- Leads a servo motor's power cable into the housing, anchors it and covers its cores where the jacket ends.
- Datum: a point on the housing's flat; x runs rearward, z up.
- Housing: M3 threads at (0, ±7.5), 3.5 long; a window centred at x = 4.3, 10.4 across and 6.2 along.
- Screws: two M3 x 12 with pan heads, 5.6 across and 2.4 high, and sealing thread lock, as the threads run through into the housing.
- Gasket under the foot: 22.5 along by 24 across, 1.25 thick free and 1.0 at work, with 5.2 holes at the screws.
- Lead: 6 diameter, leaving forward with its axis 5.2 above the housing. Its four cores, 1.4 each, turn down into the window.
- On the lead: a crimped hexagon sleeve, 7.6 over flats and 4 long, and a rubber seal 9.9 wide, 9.3 high and 2.4 long when free.
- The lead must stand a 50 N pull, and push and twist.
- 200 V inside; about 100 °C; splash.
- No more than 20 above the housing.
- 100,000 a year.

The outlet insulates live cores on a hot housing, so it is moulded in PBT-GF30 V0. It opens downward: the lead is threaded through the front wall, seal and sleeve go in from below, and the gasket shuts them in. Only the lead's hole needs a slide in the tool.

The foot matches the gasket, and the body is 11.1 mm high with 2 mm walls. Just behind the front wall lies the seal's pocket, 9.5 mm wide. A rib parts it from the sleeve's pocket, whose roof follows the hexagon with 0.1 mm of play. The rib takes the pull, a second wall takes the push, and the flats take the twist. None of it reaches the seal.

Behind that the room is open over the window for the cores.

Round each screw a stop 5.2 mm across stands 1 mm below the foot. It lands on the housing and holds the gasket at a 20% squeeze. The screws are tightened to 0.3 N m: each then pulls with about 500 N, at most 44 MPa on the stop's 11.4 mm². Much more would crush the hot plastic. The heads sit in recesses 3.3 mm deep.

The part in CadQuery (millimetres):

```python
"""Power outlet. z = 0 is the underside of the foot, 1 mm above the housing's flat."""

import math
import cadquery as cq

CLEAR = {2: 2.4, 3: 3.4}
POWER_FOOT = (22.5, 24)
POWER_CORNER = 0.6
POWER_HIGH = 11.1
POWER_DRAFT = 4.5
POWER_WALL = 2
POWER_NOTCH = (6.6, 3.3)  # width, depth
POWER_SCREW_Y = 7.5
POWER_CABLE = 6
LEAD_PLAY = 0.15
POWER_CABLE_Z = 4.2
GASKET_SQUEEZED = 1
POWER_BOSS, POWER_STOP = 6.8, 5.2  # round each screw; the stop stands on the housing and sets the gasket's squeeze
BUSH = (9.5, 3.5)  # pocket of the grommet: width, length
BUSH_AT = -8.9
BUSH_RIB = 1.2
POWER_FERRULE = (7.6, 5.2)  # crimped on the jacket, it anchors the lead: over the flats, bore
FERRULE_LONG = 4
FERRULE_PLAY = 0.1
FERRULE_AT = BUSH_AT + BUSH[1] + BUSH_RIB + FERRULE_PLAY


def slope(degrees):
    return math.tan(math.radians(degrees))


POWER_SCREWS = [(0, -POWER_SCREW_Y), (0, POWER_SCREW_Y)]


def screw_slot(y, z, width, high, taper):
    """A drafted slot from a screw out through the nearest side."""
    return (
        cq.Workplane("XY", origin=(0, y + math.copysign(3, y), z))
        .slot2D(6 + width, width, 90)
        .extrude(high, taper=taper)
    )


def lead_way():
    """The power lead's way through the outlet's block: a slot for the jacket, and a pocket that holds the ferrule against pull, push and twist."""
    half, slot, end = POWER_FERRULE[0] / 2 + FERRULE_PLAY, POWER_CABLE / 2 + LEAD_PLAY, FERRULE_AT + FERRULE_LONG + FERRULE_PLAY
    ridge = POWER_CABLE_Z + half / math.cos(math.radians(30))
    pocket = (
        cq.Workplane("XY", origin=(FERRULE_AT - FERRULE_PLAY + FERRULE_LONG, 0, 0))
        .rect(2 * FERRULE_LONG, 2 * (half + FERRULE_PLAY))
        .extrude(ridge + 1, taper=0.7)
    )
    roof = (
        cq.Workplane("YZ")
        .polyline([(-ridge / slope(30), 0), (ridge / slope(30), 0), (0, ridge)])
        .close()
        .extrude(POWER_FOOT[0], both=True)
    )
    rib = (
        cq.Workplane("XY", origin=(end, 0, POWER_CABLE_Z + slot + FERRULE_PLAY))
        .box(BUSH_RIB, 4 * half, ridge, centered=(False, True, False))
    )
    jacket = (
        cq.Workplane("YZ", origin=(BUSH_AT + 1, 0, 0))
        .moveTo(slot, POWER_CABLE_Z)
        .threePointArc((0, POWER_CABLE_Z + slot), (-slot, POWER_CABLE_Z))
        .lineTo(-slot - FERRULE_PLAY, 0)
        .lineTo(slot + FERRULE_PLAY, 0)
        .close()
        .extrude(BUSH[1] + BUSH_RIB)
    )
    return pocket.intersect(roof).cut(rib).union(jacket)


def power_room():
    """The hollow of the power outlet, round its two screw bosses and the block that shuts the grommet and the ferrule in."""
    long, wide = (size - 2 * POWER_WALL for size in POWER_FOOT)
    low, high = POWER_HIGH - POWER_NOTCH[1] - POWER_WALL + 0.2, POWER_HIGH - POWER_WALL
    side, back, end = BUSH[0] / 2, BUSH_AT + BUSH[1], FERRULE_AT + FERRULE_LONG + FERRULE_PLAY + BUSH_RIB / 2
    half = [(back, side), (-long, side), (-long, side + BUSH_RIB), (end, side + BUSH_RIB)]
    room = (
        cq.Workplane("XY")
        .placeSketch(cq.Sketch().rect(long, wide).vertices().fillet(1))
        .extrude(high, taper=3)
    )
    block = (
        cq.Workplane("XY")
        .polyline([*[(u, -v) for u, v in half], *half[::-1]])
        .close()
        .extrude(high + 1, taper=-1)
    )
    room = room.cut(block)
    for _, y in POWER_SCREWS:
        room = room.cut(screw_slot(y, -1, POWER_BOSS, high + 2, -1))
        room = room.cut(screw_slot(y, low, POWER_NOTCH[0] + 2.8, high - low + 1, -2))
    return room.union(lead_way())


outlet = (
    cq.Workplane("XY")
    .rect(*POWER_FOOT)
    .extrude(POWER_HIGH, taper=POWER_DRAFT)
    .edges("not #Z")
    .fillet(POWER_CORNER)
    .faces(">Z")
    .edges()
    .fillet(0.4)
)
for _, y in POWER_SCREWS:
    outlet = outlet.cut(screw_slot(y, POWER_HIGH - POWER_NOTCH[1], POWER_NOTCH[0] - 0.2, POWER_NOTCH[1] + 1, -3))
outlet = outlet.cut(power_room())
for x, y in POWER_SCREWS:
    stop = cq.Solid.makeCone(POWER_STOP / 2 - 0.05, POWER_STOP / 2, GASKET_SQUEEZED, cq.Vector(x, y, -GASKET_SQUEEZED))
    outlet = outlet.union(cq.Workplane(obj=stop))
screw_holes = (
    cq.Workplane("XY", origin=(0, 0, -GASKET_SQUEEZED - 1))
    .pushPoints(POWER_SCREWS)
    .circle(CLEAR[3] / 2)
    .extrude(POWER_HIGH + GASKET_SQUEEZED + 2)
)
cable_hole = (
    cq.Workplane("YZ", origin=(-POWER_FOOT[0] / 2, 0, POWER_CABLE_Z))
    .circle(POWER_CABLE / 2 + LEAD_PLAY)
    .extrude(4, both=True)
)

result = outlet.cut(screw_holes).cut(cable_hole)
```
